- Joins the undersides of a walking robot's two hip servos, carries the battery and shields it in front.
- Datum: mid-plane (x), line through both hip yaw axes (y, rearward positive), servo lug faces (z).
- Hip servos: M2.5 lugs facing down at x ±34.2, y −4, 18 and 40. Their cases come below the lug faces from x ±38 outward.
- Battery box on top: 39 mm wide, y −33.5 to 77, held by M3 screws from below at x ±22.5, y −26 and 40. A 2 mm gate stands behind it.
- The pack's front foam ends at y −36.
- Chest floor: z 39.
- On each side a 4 mm harness with a 10 × 4 mm plug passes down between box and servo.
- One leg can apply 5.5 N m of roll. The servo is also held 34 mm higher up.
- Yearly need: five.

The roll moment becomes a pull of 5.5 / 0.034 = 160 N across the plate. Even at x 22.5, where slots and screw holes leave 31 mm of 2 mm sheet, that is under 3 MPa. Strength is no problem, so the layout decides.

One piece of 5052 does both jobs: a floor, and a front bent up at an inside radius of 2 mm. The front is 62 mm wide with its inner face at y −36, where the foam rests. It stops 2.5 mm under the chest floor.

Wings 74.6 mm wide reach the servo lugs and end 0.7 mm short of the cases. Behind them the floor narrows to 43 mm and runs back to y 79, under box and gate. Slots of 8 × 20 mm beside the box pass a harness with its plug already fitted.

CAD program (build123d, mm):

```python
"""Pelvis. Ties the yaw servos together, carries the battery and is bent up as the belly front; its underside is z = 0."""

from types import SimpleNamespace as Sizes
from build123d import *

LEG_X = 51.5
ANKLE_Z, THIGH, SHIN = 58, 121, 121
KNEE_Z = ANKLE_Z + SHIN
HIP_Z = KNEE_Z + THIGH
LARGE = Sizes(name="Large", nose=13, tail=42, body=15, crown=13.5, face=17, case=20.5, seat=19.5, horn=23.5, horn_d=28, hub_d=10,
              circle=22, bolt=2.5, lug_x=17.3, lug_y=(4, -18, -40), end_x=11, end_y=-45.3, socket_y=-29)
CLEAR = {2: 2.2, 2.5: 2.7, 3: 3.2}
PANEL_CLEAR = 3.5                        # M3 with play, for the battery box's screws
SHEET = 2
BEND = 2 * SHEET
YOKE_H = 42
YAW_Z = HIP_Z + YOKE_H + LARGE.horn
PELVIS_Z = YAW_Z - LARGE.face - SHEET
BELLY_W, BELLY_FRONT, BELLY_TOP, PELVIS_W, PELVIS_WING_Y = 62, -38, 385, 74.6, (-8, 44)
PELVIS_SCREWS = [(s * (LEG_X - LARGE.lug_x), -y) for s in (-1, 1) for y in LARGE.lug_y]
PELVIS_SLOTS = Sizes(x=24.5, y=(-3, 22), w=8, length=20)          # the knee harness goes down through the front one
PAD_T = 4                                                         # foam under the pack and at both its ends
BATTERY = Sizes(w=34, length=105, h=25, front=BELLY_FRONT + SHEET + PAD_T)
GATE_Y = BATTERY.front + BATTERY.length + PAD_T
BOX = Sizes(wall=2, play=0.5, front=-33.5, screws=[(s * 22.5, y) for s in (-1, 1) for y in (-26, 40)], boss_h=8)
BOX_W = BATTERY.w + 2 * (BOX.play + BOX.wall)
PELVIS_TAIL_W = BOX_W + 4
Y = Vector(0, 1, 0)
Z = Vector(0, 0, 1)
ON = (Align.CENTER, Align.CENTER, Align.MIN)


def block(x, y, z, mode=Mode.ADD):
    """A box between three pairs of limits."""
    with Locations((sum(x) / 2, sum(y) / 2, sum(z) / 2)):
        Box(abs(x[1] - x[0]), abs(y[1] - y[0]), abs(z[1] - z[0]), mode=mode)


def both(width):
    return -width / 2, width / 2


def either_side(spot):
    return [(-spot[0], spot[1]), spot]


def drill(d, mouths, into, depth):
    """Plain holes from their mouths along a direction."""
    with Locations(*[Plane(tuple(m), z_dir=into) for m in mouths]):
        Cylinder(d / 2, depth, align=ON, mode=Mode.SUBTRACT)


def fold(at, out, up, width):
    """A right-angle bend that leaves a flat at the point `at` of its inner face, going `out` and turning `up`."""
    with BuildSketch(Plane(Vector(at) + up * SHEET, x_dir=out, z_dir=out.cross(up))) as ring:
        Circle(BEND)
        Circle(SHEET, mode=Mode.SUBTRACT)
        Rectangle(BEND, BEND, align=(Align.MIN, Align.MAX), mode=Mode.INTERSECT)
    extrude(ring.sketch, amount=width / 2, both=True)


front = BELLY_FRONT + BEND
with BuildPart() as pelvis:
    with BuildSketch() as floor:
        with Locations((0, front)):
            Rectangle(PELVIS_TAIL_W, GATE_Y + SHEET - front, align=(Align.CENTER, Align.MIN))
            fillet(floor.vertices().group_by(Axis.Y)[-1], 2)
            Rectangle(BELLY_W, PELVIS_WING_Y[1] - front, align=(Align.CENTER, Align.MIN))
        with Locations((0, sum(PELVIS_WING_Y) / 2)):
            RectangleRounded(PELVIS_W, PELVIS_WING_Y[1] - PELVIS_WING_Y[0], 3)
        with Locations(*[spot for y in PELVIS_SLOTS.y for spot in either_side((PELVIS_SLOTS.x, y))]):
            RectangleRounded(PELVIS_SLOTS.w, PELVIS_SLOTS.length, 2, mode=Mode.SUBTRACT)
    extrude(amount=SHEET)
    drill(CLEAR[2.5], [(x, y, 0) for x, y in PELVIS_SCREWS], Z, SHEET)
    drill(PANEL_CLEAR, [(x, y, 0) for x, y in BOX.screws], Z, SHEET)
    fold((0, front, SHEET), -Y, Z, BELLY_W)
    block(both(BELLY_W), (BELLY_FRONT, BELLY_FRONT + SHEET), (BEND, BELLY_TOP - PELVIS_Z))

result = pelvis.part
```
